We need the fixed part of a rear disc brake caliper. It holds both pads against the disc's drag and guides the sliding housing. 100,000 a year, in road salt beside a hot disc.

Datum: the piston's axis, with x across, y outboard and z away from the wheel's axis, which lies at z -128.

- Knuckle: face at y 30; two M12 x 1.5 bolts from inboard at x ±73, z -34.
- Disc: 300 mm, y 56 to 68.
- Pad ears: they slide, with play, in slots 122 mm across and 12 high, centred at z -3. The 4 mm backing plates start at y 40 and 80, and move 9 mm towards the disc with wear.
- Guide pins: 9.9 mm, at x ±75, z 16.5, tips at y 77.2 at most.
- Pin boots: bead bore 14.2, 2 wide, at y 34 to 36.
- Housing: its 63 mm cylinder reaches y 34; its bridge passes within x ±55, above z 14.

Each pad drags with 5.75 kN along x, either way.

Drag has to go from the pad ears to two bolts, round a disc that leaves little room. I use ductile iron, sand cast with a core in each disc slot, because the shape is a plate with two bosses reaching over the rim. Zinc plating protects it.

The slot spans y 54 to 70, 2 mm clear of each disc face. At 9 mm of wear the outer pad's plate lies at y 71 to 75, still fully in its seat; a slot 2 mm wider on that side would undercut it. The slot's 154.5 mm radius leaves 3.3 mm of wall under the pin bore.

The plate is 16 mm thick at the knuckle faces. Pads on the legs bring it to 24 mm at the bolts, against the twist from the outer pad.

The pad seats are broached straight through. The pin bores are reamed to 10 mm and end at y 80, beyond the pin tips. Each boot's bead stretches about 6% into a 15 mm groove on a turned nose.

CAD program (FreeCAD, mm):

```python
"""Carrier."""

import FreeCAD as App
import Part
from FreeCAD import Vector
from math import copysign, radians, sin, tan

WHEEL_Z = -128  # of a 300 x 12 disc between two 16 mm pads
PIN_X = 75
PIN_Z = 16.5
MOUNT_Y, PLATE_Y, BOSS_Y, BOSS_END_Y = 30, 46, 36, 88
CARRIER_PLATE = [(0, -35.5, 40), (26, -32.5, 40), (46, -37, 12), (53, -24, 6), (53.5, 7, 3), (59, 13, 6), (65, 30, 5), (79, 30.5, 10), (89, 23, 4), (89, 3, 20),
                 (87.5, -48.5, 14), (62, -48, 10), (42, -52, 20), (20, -46, 100), (0, -46)]
CARRIER_BOSS = [(54, -19, 4), (54, 9, 6), (58.5, 17, 10), (65.5, 30, 5), (79, 30.5, 10), (90, 23, 4), (91, -3, 4), (63, -19, 4)]
FLANK_WAIST = [(89.2, PLATE_Y - 1), (88.5, 52), (88.5, 63), (92, 66), (95, 66), (95, PLATE_Y - 1)]
FLANK_NOTCH = [(83, 60, 3), (95, 60), (95, 80), (83, 80, 3)]
MOUNT_STEP, MOUNT_PAD_D, MOUNT_PAD_AT = 1.5, 63, (82, -25)
DISC_CLEAR_R, DISC_SLOT, SLOT_ROOT_R = 154.5, (54, 70), 5  # 2 mm from the disc's faces and corners; no wider, so that worn pads stay in their seats
LEG_PAD = [(54.5, 5), (54.5, -32, 7), (62, -46, 8), (85, -46, 12), (87, 5)]  # thickens each leg, which the outer pad's drag twists
MOUNT_X = 73
MOUNT_Z = -34
MOUNT_D = 12
PAD_SEAT_X, PAD_SEAT_Z, PAD_SEAT_H = 61, -3, 12  # slots for the pads' ears
PIN_BORE_D, PIN_BORE_Y, REAM = 10, 80, 0.2
NOSE_D, NOSE_Y, NOSE_GROOVE_D, NOSE_GROOVE_W, NOSE_CLEAR_R, NOSE_ROOT_R = 17, 31, 15, 2, 18.5, 2


def outline(corners):
    """A closed wire on XY; a corner's third number is its fillet radius."""
    points = [Vector(*c[:2]) for c in corners]
    bends = []
    for i, corner in enumerate(corners):
        tip = points[i]
        if len(corner) == 2:
            bends.append([tip])
            continue
        radius = corner[2]
        back = (points[i - 1] - tip).normalize()
        ahead = (points[(i + 1) % len(points)] - tip).normalize()
        half = back.getAngle(ahead) / 2
        inward = (back + ahead).normalize()
        reach = radius / tan(half)
        bends.append([tip + back * reach, tip + inward * (radius / sin(half) - radius), tip + ahead * reach])
    edges = []
    for bend, following in zip(bends, bends[1:] + bends[:1]):
        if len(bend) == 3:
            edges.append(Part.Arc(*bend).toShape())
        edges.append(Part.LineSegment(bend[-1], following[0]).toShape())
    return Part.Wire(edges)


def both(half):
    """Corners on +X, followed by their mirror images."""
    return [*half, *[(-x, *rest) for x, *rest in reversed(half) if x]]


def prism(corners, start_y, end_y, draft):
    """An outline in X and Z that narrows from start_y to end_y."""
    wide = outline(corners)
    narrow = wide.makeOffset2D(-abs(end_y - start_y) * tan(radians(draft)), join=2).Wires[0]
    sections = [wire.rotated(Vector(), Vector(1, 0, 0), 90).translated(Vector(0, y, 0)) for wire, y in ((wide, start_y), (narrow, end_y))]
    return Part.makeLoft(sections, True)


def flank(corners, start_z, end_z):
    return Part.Face(outline(corners)).extrude(Vector(0, 0, end_z - start_z)).translated(Vector(0, 0, start_z))


def about_y(corners, x=0, z=0):
    return Part.Face(outline(corners)).revolve(Vector(), Vector(0, 1, 0), 360).translated(Vector(x, 0, z))


def mirrored(shape):
    return shape.mirror(Vector(), Vector(1, 0, 0))


def point(d, angle=118):
    """The length of a drill's point."""
    return d / 2 / tan(radians(angle / 2))


def drilled(d, mouth, end, angle=118):
    return [(0, mouth), (d / 2, mouth), (d / 2, end), (0, end + copysign(point(d, angle), end - mouth))]


def tapped(d, pitch, mouth, tap_end, end):
    return [(0, mouth), (d / 2, mouth), (d / 2, tap_end), *drilled(d - pitch, tap_end, end)[1:]]


def carrier_core():
    """The disc's slot, and the reliefs on the flanks of the bosses."""
    slot = about_y([(0, DISC_SLOT[0]), *[(DISC_CLEAR_R, y, SLOT_ROOT_R) for y in DISC_SLOT], (0, DISC_SLOT[1])], 0, WHEEL_Z)
    reliefs = flank(FLANK_WAIST, -10, 40).fuse(flank(FLANK_NOTCH, -12, 2.5))
    return slot.fuse(reliefs).fuse(mirrored(reliefs))


def carrier_casting():
    """A plate with two long bosses that reach over the disc and carry the outer pad."""
    plate = prism(both(CARRIER_PLATE), PLATE_Y, MOUNT_Y - MOUNT_STEP, 1.5)
    boss = prism(CARRIER_BOSS, PLATE_Y, BOSS_END_Y, 1)
    end_face = max(boss.Faces, key=lambda face: face.CenterOfMass.y)
    boss = boss.makeFillet(2, end_face.Edges)
    boss = boss.fuse(prism(LEG_PAD, PLATE_Y, DISC_SLOT[0] + 0.5, 30)).removeSplitter()
    return plate.fuse(boss).fuse(mirrored(boss)).removeSplitter().cut(carrier_core())


nose = [(0, NOSE_Y), (NOSE_D / 2, NOSE_Y), (NOSE_D / 2, BOSS_Y - NOSE_GROOVE_W), (NOSE_GROOVE_D / 2, BOSS_Y - NOSE_GROOVE_W), (NOSE_GROOVE_D / 2, BOSS_Y),
        (NOSE_CLEAR_R, BOSS_Y, NOSE_ROOT_R), (NOSE_CLEAR_R, 0), (0, 0)]
mount = [(0, MOUNT_Y - 1), (MOUNT_D / 2 + 1.5, MOUNT_Y - 1), (MOUNT_D / 2, MOUNT_Y + 0.5), (MOUNT_D / 2, DISC_SLOT[0] + 1), (0, DISC_SLOT[0] + 1)]

part = carrier_casting()
for side in (-1, 1):
    # the face that bears on the knuckle, open towards +Z
    pad_at = Vector(side * MOUNT_PAD_AT[0], MOUNT_Y - 2 * MOUNT_STEP, MOUNT_PAD_AT[1])
    mount_face = Part.makeCylinder(MOUNT_PAD_D / 2, 2 * MOUNT_STEP, pad_at, Vector(0, 1, 0)).fuse(
        Part.makeBox(MOUNT_PAD_D, 2 * MOUNT_STEP, 80, pad_at - Vector(MOUNT_PAD_D / 2, 0, 0))
    )
    part = (
        part.cut(mount_face)
        .cut(about_y(nose, side * PIN_X, PIN_Z))
        .cut(about_y(tapped(PIN_BORE_D, REAM, 0, PIN_BORE_Y - 0.5, PIN_BORE_Y), side * PIN_X, PIN_Z))
        .cut(about_y(mount, side * MOUNT_X, MOUNT_Z))
    )
pad_seat = Part.makeBox(2 * PAD_SEAT_X, BOSS_END_Y + 1, PAD_SEAT_H, Vector(-PAD_SEAT_X, 0, PAD_SEAT_Z - PAD_SEAT_H / 2))

result = part.cut(pad_seat).removeSplitter()
Part.show(result)
```
